A hub motor's standing axle lies in an open seat under the end of a suspension arm. Something has to hold it there and keep it from turning.

- Arm: 28 mm thick, aluminium, with two M8 threads from below, 17 mm ahead of and behind the axle's centre.
- Axle: 16 mm across, with a flat 7 mm below its centre. The flat is 7.7 mm wide, runs the arm's full thickness and stands 0.3 mm proud of the arm's underside.
- Motor reaction: 40 N m about the axle at peak, in both directions.
- A kerb scrape tips the axle sideways in its seat with up to 120 N m.
- The wheel must come off from below with a hex key.
- Wet, salted roads.
- 200 a year.

The flat already gives a face to press on, so a plain plate does the job: 58 x 28 x 8 mm, with two 9 mm holes 34 mm apart. It is laser cut from S355 and zinc plated. It bears on the flat alone, because the arm's face lies 0.3 mm back.

The motor's torque sets the tightening. With 6 kN in each screw, 12 kN can shift up to 3.8 mm to the flat's edge, which holds 46 N m against 40. Friction in the round seat adds some more.

The plate's bending limits it from the other side: 6,000 N × 15 mm / 299 mm³ = 301 MPa, where S355 yields at 355. So the screws need a set torque, well below what an M8 could bear.

The scrape is the weak case. The axle starts to lift at one edge of its seat at 12 kN × 28 mm / 6 = 56 N m, though it cannot tip out below 168. That has to be tested.

The model, in CadQuery:

```python
"""Axle clamp. z = 0 is the face that bears on the flat, 7 mm below the axle's centre; y runs along the arm."""

import cadquery as cq

CLEAR = {3: 3.4, 4: 4.5, 5: 5.5, 6: 6.6, 8: 9}
ARM_T = 28
CLAMP_T = 8
CLAMP_SCREW = 17
SIDES = (1, -1)


clamp = (
    cq.Workplane("XY")
    .rect(ARM_T, 2 * CLAMP_SCREW + 24)
    .extrude(-CLAMP_T)
    .edges("|Z")
    .fillet(4)
    .cut(
        cq.Workplane("XY")
        .pushPoints([(0, s * CLAMP_SCREW) for s in SIDES])
        .circle(CLEAR[8] / 2)
        .extrude(-CLAMP_T)
    )
)

result = clamp
```
